The last wheel of a toy rover's gearbox turns a hexagonal output shaft, 3 mm across flats, at 35 rpm, and must survive 0.2 N m when the wheels are held fast. Along the shaft, from the end of a 4.1 mm sleeve that locates it, its mating pinion runs from −0.5 to 4.5 mm on an axis 13.5 mm away, with 10 teeth of module 0.6 and a profile shift of +0.35, and the ratio is 3.5 to 1. A smaller gear on the sleeve ends at −0.2 mm and a 5.5 mm bearing flange begins at 4.75 mm; the builder slides the gear on by hand, and 100,000 are made a year.

Ten teeth at 3.5 to 1 call for 35, and 45 × 0.6 / 2 gives the 13.5 mm centres. A profile shift of −0.35 balances the pinion's.

At 0.2 N m the pitch radius of 10.5 mm puts 19 N on the teeth. The gear uses 4.5 mm of the 4.75 mm available, and with a form factor of 0.35 the roots see about 20 MPa. They are fully rounded to keep the notch mild. Acetal suits that load and runs dry.

A solid disc 4.5 mm thick would sink and warp in the mould. Both faces are cut back 1 mm between hub and rim, leaving a 2.5 mm web. The gate sits in one of these recesses, so its stub stays below the running face.

The hexagonal bore is 3.1 mm across flats, with a 45 degree mouth. It slides on without force, and the flats take the torque.

The part in CadQuery (millimetres):

```python
"""Final gear. Slides on the hexagon into mesh, and stops on the sleeve, whose end is at z = 7.1; z points to the bearing flange."""

from math import acos, cos, degrees, pi, radians, sin, tan
import cadquery as cq

HEX = 3  # bright hexagon bar EN 10278, across flats
HEX_SLIP = HEX + 0.1
MOUTH = 0.3  # lead-in of bores and pins
MODULE, COUNT, SHIFT, ROOT, TIP = 0.6, 35, -0.35, 9.54, 10.89  # root and tip are radii; the teeth are of standard height
PRESSURE = 20
BACKLASH = 0.06
FINAL_Y = (7.1, 11.6)
WEB_IN = 4.2
WEB_OUT = 8.2
FINAL_SUNK = 1
GATE_R, GATE_D = (WEB_IN + WEB_OUT) / 2, 1.2  # each wheel is gated on its sunk web, clear of the faces that run
FINAL_HUB_R = 3.8


def polar(r, angle):
    return r * cos(radians(angle)), r * sin(radians(angle))


def level(z):
    """A workplane at height z that faces up."""
    return cq.Workplane("XY", origin=(0, 0, z))


def hexagon(plane, flats):
    """A hexagon of the given width across flats, with a corner on +x."""
    return plane.polygon(6, flats / cos(radians(30)))


def mouth(z, d):
    """A 45 degree cone that starts with diameter d at height z and narrows upwards."""
    return cq.Workplane(obj=cq.Solid.makeCone(d / 2, d / 2 - 0.8, 0.8, pnt=cq.Vector(0, 0, z)))


def involute(angle):
    return tan(angle) - angle


def base_radius():
    return MODULE * COUNT / 2 * cos(radians(PRESSURE))


def half_tooth(r):
    """Half the angle that a tooth fills at radius r, in degrees."""
    alpha, pitch_d = radians(PRESSURE), MODULE * COUNT
    thick = MODULE * (pi / 2 + 2 * SHIFT * tan(alpha)) - BACKLASH
    return degrees(thick / pitch_d + involute(alpha) - involute(acos(min(base_radius() / r, 1))))


def gear(plane):
    """Involute teeth with full round roots, the first on +x."""
    base, step = base_radius(), 360 / COUNT
    middle = (base + TIP) / 2

    def at(r, way, k):
        return polar(r, k * step + way * half_tooth(r))

    outline = plane.moveTo(*at(base, -1, 0))
    for k in range(COUNT):
        outline = (
            outline.threePointArc(at(middle, -1, k), at(TIP, -1, k))
            .lineTo(*at(TIP, 1, k))
            .threePointArc(at(middle, 1, k), at(base, 1, k))
            .threePointArc(polar(ROOT, (k + 0.5) * step), at(base, -1, (k + 1) % COUNT))
        )
    return outline.close()


def sunk_web(z, inner, depth):
    """The ring that is cut from a wheel's face, from z upwards."""
    return level(z).circle(WEB_OUT).circle(inner).extrude(depth)


def gate_stub(z, depth):
    """The most that a gate leaves standing on a web sunk into the face at z."""
    return level(z + depth).center(GATE_R, 0).circle(GATE_D / 2).extrude(-(depth - 0.1))


width = FINAL_Y[1] - FINAL_Y[0]

result = (
    gear(level(FINAL_Y[0]))
    .extrude(width)
    .cut(sunk_web(FINAL_Y[0], FINAL_HUB_R, FINAL_SUNK))
    .cut(sunk_web(FINAL_Y[1] - FINAL_SUNK, FINAL_HUB_R, FINAL_SUNK))
    .union(gate_stub(FINAL_Y[0], FINAL_SUNK))
    .cut(hexagon(level(FINAL_Y[0]), HEX_SLIP).extrude(width))
    .cut(mouth(FINAL_Y[0], HEX_SLIP + 2 * MOUTH))
)
```
